Central housing of a surveying telescope that turns right over between two uprights.

- Datum: where sight line (x, eyepiece positive) and turning axis (y) cross.
- Objective cell: a 50.95 mm spigot, 6 mm long, enters at x -62; behind it the cell is 49.6 mm across, as far as x -50.
- Focusing tube: M30 x 1, from x 38.
- Two axles: flanges 28 mm across at y ±28, each with an 11.95 mm spigot 2 mm long and three M2.5 screws at 8.5 mm radius.
- Two electronics plates at z ±24, on M2.5 screws at x -20 and 22, y ±19.5.
- Two covers with foam gaskets at z ±29.5, on M2.5 screws at x -58.3 and 34.3, y ±24.8.
- The uprights leave 62 mm; the deck below is 83 mm from the axis.
- The optics must stay aligned to seconds of arc; a 5 N knock may hit the eyepiece.
- IP65; 3,000 a year.

Everything optical hangs on this piece, so it is one rigid box, 100 x 57 x 59 mm, open above and below for the electronics. Two cores meet in the middle and draw out at 1.5°. That makes it a good die casting, in A380.

The side walls are 2.5 mm at the rims and about 3.3 mm in the middle. The end walls start at 5 mm, since they carry the lenses. At 57 mm wide the box leaves 2.5 mm to each upright.

Both ends are milled, because they set the distance from objective to eyepiece. The objective's bore is 51 mm, cut 10 mm deep so that the cell also clears the corner bosses.

Each axle stands on a spot faced to y ±28, with a reamed 12 mm hole. Behind it the wall is thickened to 5.5 mm, which gives the M2.5 screws two diameters of thread.

The rims are milled flat for the gaskets. Bosses at the corners carry the covers' screws, and lower ones, ending at z ±24, the plates.

CAD program (CadQuery, mm):

```python
"""Telescope body. The rims of the caps' gaskets are milled flat, and so are the ends, which space the objective from the reticle."""

import cadquery as cq

FACE_STOCK = 0.5  # on the machined faces of castings
CORNERS = ((1, 1), (-1, 1), (-1, -1), (1, -1))
PITCH = {2: 0.4, 2.5: 0.45, 3: 0.5, 4: 0.7, 5: 0.8}
AXLE_SEAT_Y = 28
AXLE_SCREW_R = 8.5
AXLE_SPIGOT = 12
SCOPE_FRONT, SCOPE_REAR, SCOPE_Y, SCOPE_Z, SCOPE_EDGE = -62, 38, 28.5, 29.5, 3.5
SCOPE_MID = (SCOPE_FRONT + SCOPE_REAR) / 2
CAP_SCREW = (46.3, 24.8)
SCOPE_RIM = 2.5
CAP_LAND = 4.5
CELL_SEAT_D = 51
TUBE_THREAD = 30
SHIELD_Z = 24
RANGER_SCREWS = [(x, y) for x in (-20, 22) for y in (-19.5, 19.5)]
CAP_SCREWS = [(SCOPE_MID + s * CAP_SCREW[0], t * CAP_SCREW[1]) for s, t in CORNERS]
AXLE_SPOT_D = 30
CAST_Z, CELL_BORE_L = SCOPE_Z + FACE_STOCK, 10
DRAFT = 1.5
RIB_L = 20  # runs the ribs well into the walls


def drafted(centres, length, width, r, top, draft):
    """Round-cornered blocks from their outline at top down to the middle plane."""
    profile = cq.Sketch().push(centres).rect(length, width).reset().vertices().fillet(r)
    return cq.Workplane("XY", origin=(0, 0, top)).placeSketch(profile).extrude(-top, taper=draft)


def tapped(points, z, d, depth):
    """Holes down from z, tapped to depth and drilled to core."""
    pitch = PITCH[d]
    core = round(depth + 2 * pitch, 1)
    return (
        cq.Workplane("XY", origin=(0, 0, z))
        .pushPoints(points).circle((d - pitch) / 2).extrude(-core)
        .pushPoints(points).circle(d / 2).extrude(-depth)
    )


# The upper half of the body's hollow; the lower one is its like
cap_ribs = [
    (x + s * (RIB_L / 2 - CAP_LAND), y + t * (RIB_L / 2 - CAP_LAND))
    for (x, y), (s, t) in zip(CAP_SCREWS, CORNERS)
]
ranger_ribs = [(x, y + (RIB_L / 2 - 2.7) * y / abs(y)) for x, y in RANGER_SCREWS]
axle_ribs = [(1.5, s * 31.25) for s in (1, -1)]
room = (
    drafted([(SCOPE_MID, 0)], SCOPE_REAR - SCOPE_FRONT - 10, 2 * (SCOPE_Y - SCOPE_RIM), 1.2, CAST_Z, DRAFT)
    .cut(drafted(cap_ribs, RIB_L, RIB_L, CAP_LAND, CAST_Z, -DRAFT))
    .cut(drafted(ranger_ribs, 5.4, RIB_L, 2.6, SHIELD_Z, -DRAFT))
    .cut(drafted(axle_ribs, 23, 17.5, 2, 14, -DRAFT))
)

body = (
    cq.Workplane("XY", origin=(SCOPE_MID, 0, 0))
    .box(SCOPE_REAR - SCOPE_FRONT, 2 * SCOPE_Y, 2 * SCOPE_Z)
    .edges("|Z").fillet(SCOPE_EDGE)
    .cut(room)
    .cut(room.mirror("XY"))
)

# Seats of the objective's cell and of the eyepiece tube
body = body.cut(cq.Workplane("YZ", origin=(SCOPE_FRONT, 0, 0)).circle(CELL_SEAT_D / 2).extrude(CELL_BORE_L))
body = body.cut(cq.Workplane("YZ", origin=(SCOPE_REAR, 0, 0)).circle(TUBE_THREAD / 2).extrude(-6.5))

# Axle seats, with their spigot holes and screws
spot = cq.Workplane("XZ", origin=(0, AXLE_SEAT_Y, 0)).circle(AXLE_SPOT_D / 2).extrude(-1)
body = body.cut(spot).cut(spot.mirror("XZ"))
body = body.cut(cq.Workplane("XZ").circle(AXLE_SPIGOT / 2).extrude(SCOPE_Y + 1, both=True))
body = body.cut(
    cq.Workplane("XZ").polarArray(AXLE_SCREW_R, 0, 360, 3).circle(2.5 / 2).extrude(SCOPE_Y + 1, both=True)
)

# Screws of the caps and of the shields
for screws in (tapped(CAP_SCREWS, SCOPE_Z, 2.5, 6), tapped(RANGER_SCREWS, SHIELD_Z, 2.5, 6.5)):
    body = body.cut(screws).cut(screws.mirror("XY"))

result = body
```
